- Throws liquid off its rim as fine droplets, under a drone's arm. Speed up to 12,000 rpm; flow about 1.1 l/min.
- Datum: the lower end of the motor's shaft, z up.
- Shaft: 5 mm, with a flat 2 mm from its axis over the last 9 mm, and an M3 thread in its end.
- Feed: liquid runs down round the shaft inside a spout, 10.5 mm bore and 12.5 mm outside, which ends at z = 1.
- A fixed shroud, 76 mm across, ends at z = 5 above the disc.
- In contact with pesticides.
- Dealers replace it with one hand tool.
- 800 a year.

The liquid has to land in the well, and not be flung off the top of the hub on its way. An 8 mm hub therefore reaches up into the spout and leaves a ring gap of 1.25 mm. Below it a 23 mm well, 3 mm deeper than the rim, catches the flow and spreads it up a cone.

Thirty ribs, 1.2 mm wide and 1.5 mm high, then carry it round and part it into even streams. At 70 mm the rim stays under the shroud and runs at 44 m/s. Its own hoop stress is about 1,410 × 44² = 2.7 MPa, little for acetal, which also suits the wet work.

A D-shaped bore, 8 mm deep, takes the drive, and one M3 screw through a 3 mm floor holds the disc. All features open up or down, so a simple two-part mould makes it; the wall is 2 mm but for the hub, which has 1.2 to 2 mm round the shaft and 3 mm under it.

The model, in CadQuery:

```python
"""Spray disc. The liquid falls into the well and leaves between the ribs. The lower end of the motor's shaft, the brief's datum, lies at z = -251 here."""

import math

import cadquery as cq

SPIN_SHAFT = (5, -251)
SPIN_FLAT = 2
DISC_D, DISC_WELL, DISC_Z, DISC_T, DISC_HUB, DISC_RIBS = 70, 24, (-254, -251), 2, (8, -243), 30


def flatted(plane, radius, flat):
    """Draws a circle with a flat on its +x side."""
    y = math.sqrt(radius**2 - flat**2)
    return plane.moveTo(flat, y).threePointArc((-radius, 0), (flat, -y)).close()


r, well, hub = DISC_D / 2, DISC_WELL / 2, DISC_HUB[0] / 2
disc = (
    cq.Workplane("XZ")
    .polyline([
        (0, DISC_Z[0]), (well, DISC_Z[0]), (well + 6, DISC_Z[1]), (r, DISC_Z[1]), (r, DISC_Z[1] + DISC_T), (well + 5.5, DISC_Z[1] + DISC_T),
        (well - 0.5, DISC_Z[0] + DISC_T), (hub, DISC_Z[0] + DISC_T), (hub - 0.2, DISC_HUB[1]), (0, DISC_HUB[1]),
    ])
    .close()
    .revolve(360, (0, 0), (0, 1))
)

ribs = (
    cq.Workplane("XY", origin=(0, 0, DISC_Z[1] + DISC_T))
    .polarArray((r + well + 6) / 2, 0, 360, DISC_RIBS)
    .rect(r - well - 7, 1.2)
    .extrude(1.5)
)

# The shaft's bore widens by 0.6 degrees towards the top
depth = DISC_HUB[1] - SPIN_SHAFT[1]
widening = depth * math.tan(math.radians(0.6))
radius, flat = SPIN_SHAFT[0] / 2 + 0.02, SPIN_FLAT + 0.02
bore = flatted(cq.Workplane("XY", origin=(0, 0, SPIN_SHAFT[1])), radius, flat)
bore = flatted(bore.workplane(offset=depth), radius + widening, flat + widening).loft(combine=False)

drilled = cq.Workplane("XY", origin=(0, 0, SPIN_SHAFT[1])).circle(3.2 / 2).extrude(-3)

result = disc.union(ribs).cut(bore).cut(drilled)
```
